At a robot arm's elbow the load turns a right angle, from the joint's axis (z) into the forearm (x). Datum: where the two axes cross.

- Joint side: a V-clamp grips a rim whose face is at z = 59.4. The rim has radius 47, is 2.4 mm thick at the edge and slopes to radius 43 at 3.4 mm; the clamp needs 6 mm of depth. The mating flange has a centring recess 82.4 mm across and 1.4 mm deep, and a slot for a 4 mm dowel at radius 36, toward -x. A sealing band round the clamp presses on the shoulder at z = 53.4, just inside radius 57.
- Forearm side: a 65 mm spigot, bonded in, reaches from x = 89.2 inward to 63.5. It has six radial M3 threads at x = 85.6. A sealing band, 71.4 mm in the bore when free and stretched to 73, lies between x = 82 and 89.2.
- A bundle of wires, 4 mm thick, passes through.
- Load: 150 N m in any direction.
- 6,000 a year.

The shape is a hollow bend that narrows from 114 mm at the joint to 75 mm at the forearm. Its cavity is about 100 mm wide just behind a 76 mm mouth, so a steel core could not be drawn. A sand core can be shaken out, and it is held at both mouths. That makes it a sand casting in A356, used as cast, with a yield of 85 MPa.

The wall is 4.5 mm. At the lip round the forearm, 73 mm outside and 65 inside, 150 N m gives 150,000 / 14,200 = 11 MPa before the screw holes raise it. The notch at the clamp's neck is estimated at 40 MPa, still to be tested.

The forearm's bore is 25.7 mm deep so that glue carries the bending: 150,000 / (π × 32.5² × 25.7) = 1.8 MPa. Only rim, pilot, bore, lip, holes and the two shoulders on which the sealing bands press are machined.

CAD program (build123d, mm):

```python
"""Elbow piece."""

import math
from functools import cache
from types import SimpleNamespace as Sizes
from build123d import *

WRIST_OFFSET = 133.3
WRIST_STEP = 99.7
UPPER_ARM_OFFSET = 138
WRIST_1_STRETCH = 25  # the first wrist housing is this much longer than the other two
FOREARM_OFFSET = WRIST_OFFSET - WRIST_STEP - WRIST_1_STRETCH
LARGE = Sizes(
    name="Large", r=58, wall=3, end=-63.2, out=-70, port_r=57, shoulder=62, port_face=69.2, port_bore=39.9, blend=6,
    rim=(14, 28, 62.5), top=74, crown=2, edge=10,  # rim: its height opposite the port, at the sides and over the port
    seat=-31, floor=4, boss=11.5, boss_r=4, boss_from=50.5, gear_r=55, gear_circle=51, gear_screws=12, screw=4, gear_screw=30,
    flex=3, outer_ring=-52, inner_ring=-45, spline=-61, spline_r=42.5, pitch_r=31.75, cam=-53, cam_bore=15,
    out_circle=37, out_screws=16, out_screw=12, out_seat=-64.4, front_bearing=-61,
    stator_r=35, stack=22, stack_top=-4, winding=4, stator_rim=2, stator_bore=25.5, rotor_bore=20, lead_window=15,
    roof=1, bearing=(12.5, 18.5, 7), hub_top=10, shaft_bore=8, neck=11.2, ring_bore=10, shaft_nut=24,
    tube=7, tube_stock=15.875, tube_wall=2.1, tube_pitch=0.75, tube_nut=17, tube_bearing=(7.5, 10.5, 4), board_hole=9.5, bundle=3.7, grip_rise=22, seal_r=10.5,
    star_root=14.7, star_tip=35.5, spokes=2, star_hub=(15.5, 68, 13), spoke_root=(15.4, 8.3, 5), spoke_waist=(29, 4, 20),  # radius, angle or width, fillet
    pin_circle=34, ring_r=20, plate=22, web=3.5, post_circle=49, plate_dowels=(270, 90), standoff=25, board_r=53, board_flat=43,
    tube_plug=(-35.5, 4), port_plug=(27, 28), motor_plug=(25.5, -29.5), brake_plug=(2, -42),
    preload_spring=(1, 0.45), brake_spring=(4, 0.3),  # wave springs: nested turns and their strip
    rated=108, peak=150)
SMALL = Sizes(
    name="Small", r=38.5, wall=2.5, end=-49.5, out=-58.2, port_r=37.5, shoulder=42, port_face=49.2, port_bore=31.2, blend=7,
    rim=(6, 22, 42), top=56, crown=2.5, edge=11,
    seat=-26, floor=3, boss=8, boss_r=3.5, boss_from=29, gear_r=35, gear_circle=32, gear_screws=6, screw=3, gear_screw=20,
    flex=2.5, outer_ring=-40, inner_ring=-38.5, spline=-49, spline_r=25, pitch_r=17.75, cam=-45, cam_bore=10,
    out_circle=22, out_screws=6, out_screw=12, out_seat=-54.8, front_bearing=-51,
    stator_r=25, stack=8, stack_top=-12.5, winding=4, stator_rim=1.6, stator_bore=17.5, rotor_bore=13, lead_window=10,
    roof=-6.5, bearing=(8.5, 13, 5), hub_top=0, shaft_bore=5.5, neck=7.8, ring_bore=7, shaft_nut=17,
    tube=4.5, tube_stock=10.2, tube_wall=1.6, tube_pitch=0.5, tube_nut=11, tube_bearing=(5, 7.5, 4), board_hole=7.2, bundle=2.8, grip_rise=15, seal_r=7,
    star_root=11.3, star_tip=24, spokes=3, star_hub=(11.2, 41, 6), spoke_root=(10.5, 6.4, 4), spoke_waist=(20, 2.9, 20),
    pin_circle=22.5, ring_r=16, plate=12, web=2.5, post_circle=31, plate_dowels=(275, 95), standoff=20, board_r=34.8, board_flat=26,
    tube_plug=(-23, 3), port_plug=(14.5, 18), motor_plug=(15, -16.5), brake_plug=(5, -28),
    preload_spring=(3, 0.21), brake_spring=(3, 0.15),
    rated=11, peak=28)
SAND_STOCK = 1.5
LEAD_IN = 0.4
SLIP = 0.02
PIN_TIGHT = -0.02
CLEAR = {2: 2.4, 2.5: 2.7, 3: 3.4, 4: 4.5, 5: 5.5, 6: 6.6, 8: 8.5}
V_RIM, V_NECK, V_LAND, V_ROOT, V_DEPTH = 47, 43, 2.4, 3.4, 6
PILOT_R = 41.2
PILOT = 1.2
DOWEL = 4
DOWEL_CIRCLE = 36
DOWEL_DEPTH = 6
LUG_R = 3.7
LIP_R = 36.5
LIP_BORE = 32.5
LIP = 7.2
LIP_SEAT = 7.7
LIP_SCREWS = 6
LIP_SINK = 5.9
ROOT_SPIGOT = 18
FOOT_R = 89
ELBOW_FACE = UPPER_ARM_OFFSET - FOREARM_OFFSET + LARGE.out
ELBOW_SHOULDER, ELBOW_WALL = 82, 4.5
ELBOW_ROWS = [((57, ELBOW_FACE - V_DEPTH), (-57, ELBOW_FACE - V_DEPTH), 57), ((57.4, 49.5), (-53, 28), 55.5), ((58.8, 45.5), (-40, 3), 52.5), ((61.5, 42), (-18, -19), 48),
              ((66, 39.5), (12, -32), 43), ((73, 38), (46, -37), 39), ((ELBOW_SHOULDER, 37.5), (ELBOW_SHOULDER, -37.5), 37.5)]
DOWN = (Align.CENTER, Align.CENTER, Align.MAX)


def polar(radius, degrees, z=0.0):
    return (radius * math.cos(math.radians(degrees)), radius * math.sin(math.radians(degrees)), z)


def spaced(count, start=0.0):
    return [start + k * 360 / count for k in range(count)]


def section(points, plane=Plane.XZ):
    """A closed outline; on the default plane its points are (radius, z)."""
    clockwise = sum(a[0] * b[1] - b[0] * a[1] for a, b in zip(points, [*points[1:], points[0]])) < 0
    with BuildSketch(plane) as outline:
        Polygon(*(points[::-1] if clockwise else points), align=None)
    return outline.sketch


def port_section(points):
    """The same about the x axis: points are (radius, x)."""
    return section([(x, r) for r, x in points])


def band(inner, outer, low, high):
    return [(inner, low), (outer, low), (outer, high), (inner, high)]


def facing(at, way):
    """A place whose z points along way."""
    return Plane(origin=at, z_dir=way).location


def bolt_circle(radius, angles, z, way=1):
    return [facing(polar(radius, a, z), (0, 0, way)) for a in angles]


def radial_places(radius, z):
    return [facing(polar(radius, a, z), polar(1, a)) for a in spaced(LIP_SCREWS, 30)]


def port_places(radius, x):
    return [Rot(0, 90, 0) * at for at in radial_places(radius, x)]


def drill(places, d, depth):
    """Holes that go down from each place, in the part being built."""
    with Locations(*places):
        Cylinder(d / 2, depth, align=DOWN, mode=Mode.SUBTRACT)


def ream(places, d, depth):
    """Blind reamed holes; the drill goes a little deeper than the reamer."""
    pilot = round(d) - 0.2
    drill(places, d, depth)
    drill(places, pilot, depth + 0.5)
    with Locations(*[at * Pos(0, 0, -depth - 0.5) for at in places]):
        Cone(0, pilot / 2, 0.3 * pilot, align=DOWN, mode=Mode.SUBTRACT)


def countersink_lip(places, run_out=0):
    drill(places, CLEAR[3], LIP_R - LIP_BORE + 0.5)
    with Locations(*[at * Pos(0, 0, run_out) for at in places]):
        Cone(0, LIP_SINK / 2 + run_out, LIP_SINK / 2 + run_out, align=DOWN, mode=Mode.SUBTRACT)


def v_rim(face, way):
    """The rim that a clamp grips, from its face back to the neck; way points into the piece."""
    return [(V_RIM, face), (V_RIM, face + way * V_LAND), (V_NECK, face + way * V_ROOT), (V_NECK, face + way * V_DEPTH)]


def pilot_rim(face):
    """A rim with the pilot that centres its mate, from the bore outward."""
    top, r = face + PILOT, PILOT_R - SLIP
    return [(DOWEL_CIRCLE - 5, top), (r - LEAD_IN, top), (r, top - LEAD_IN), (r, face), *v_rim(face, -1)]


def pilot_rim_waste(face):
    return [*pilot_rim(face), (FOOT_R, face - V_DEPTH), (FOOT_R, face + 10), (DOWEL_CIRCLE - 5, face + 10)]


def lip(end, seat=LIP_SEAT):
    """The lip of a screwed connection, from the floor of its seat round to its shoulder."""
    return [(LIP_BORE, end - seat), (LIP_BORE, end - LEAD_IN), (LIP_BORE + LEAD_IN, end), (LIP_R, end), (LIP_R, end - LIP)]


def lip_waste(end, seat=LIP_SEAT):
    return [(25, end - seat), *lip(end, seat), (45, end - LIP), (45, end + 10), (25, end + 10)]


DOWELS = (180,)


def elbow_sections(inset):
    faces = []
    for inner, outer, half_width in ELBOW_ROWS:
        a, b = Vector(inner[0], 0, inner[1]), Vector(outer[0], 0, outer[1])
        with BuildSketch(Plane((a + b) / 2, x_dir=a - b, z_dir=(a - b).cross(Vector(0, 1, 0)))) as oval:
            Ellipse(max((a - b).length / 2, half_width) - inset, half_width - inset)
        faces.append(oval.sketch.face())
    return faces


@cache
def elbow_skin():
    with BuildPart() as skin:
        loft(elbow_sections(0))
        shoulder = ELBOW_FACE - V_DEPTH
        revolve(section([(0, shoulder), (LARGE.port_r - 0.3, shoulder), (LARGE.port_r - 0.3, shoulder + SAND_STOCK), (V_RIM + SAND_STOCK, shoulder + SAND_STOCK + 1.5),
                         (V_RIM + SAND_STOCK, ELBOW_FACE + PILOT + 0.5), (0, ELBOW_FACE + PILOT + 7)]), Axis.Z)
        revolve(port_section([(0, ELBOW_SHOULDER), (SMALL.port_r - 0.1, ELBOW_SHOULDER), (SMALL.port_r - 0.1, ELBOW_SHOULDER + LIP + SAND_STOCK), (0, ELBOW_SHOULDER + LIP + SAND_STOCK + 3)]), Axis.X)
    return skin.part


@cache
def elbow_inside():
    deck, seat, print_length = ELBOW_FACE - V_DEPTH - ELBOW_WALL, ELBOW_SHOULDER - ROOT_SPIGOT - ELBOW_WALL, 25
    with BuildPart() as room:
        loft(elbow_sections(ELBOW_WALL))
        split(bisect_by=Plane.XY.offset(deck), keep=Keep.BOTTOM)
        split(bisect_by=Plane.YZ.offset(seat), keep=Keep.BOTTOM)
        with BuildSketch(Plane.XY.offset(deck)):
            Circle(LARGE.port_bore - 2)
            with Locations(*[Rot(0, 0, a) * Pos(DOWEL_CIRCLE + 3, 0) for a in DOWELS]):
                SlotCenterToCenter(6, 2 * LUG_R + 1, mode=Mode.SUBTRACT)
        extrude(amount=ELBOW_FACE + print_length - deck)
        revolve(port_section(band(0, LIP_BORE - 2, seat - 1, ELBOW_SHOULDER + LIP + print_length)), Axis.X)
    return room.part


@cache
def make_elbow_piece():
    """Used as cast, with a yield of 85 MPa: the neck of its rim bears 40 MPa at 150 N m."""
    with BuildPart() as elbow:
        add(elbow_skin())
        add(elbow_inside(), mode=Mode.SUBTRACT)
        revolve(section(pilot_rim_waste(ELBOW_FACE)), Axis.Z, mode=Mode.SUBTRACT)
        revolve(port_section(lip_waste(ELBOW_SHOULDER + LIP, LIP_SEAT + ROOT_SPIGOT)), Axis.X, mode=Mode.SUBTRACT)
        ream(bolt_circle(DOWEL_CIRCLE, DOWELS, ELBOW_FACE + PILOT), DOWEL + PIN_TIGHT, DOWEL_DEPTH)
        countersink_lip(port_places(LIP_R, ELBOW_SHOULDER + LIP / 2))
    return elbow.part


result = make_elbow_piece()
```
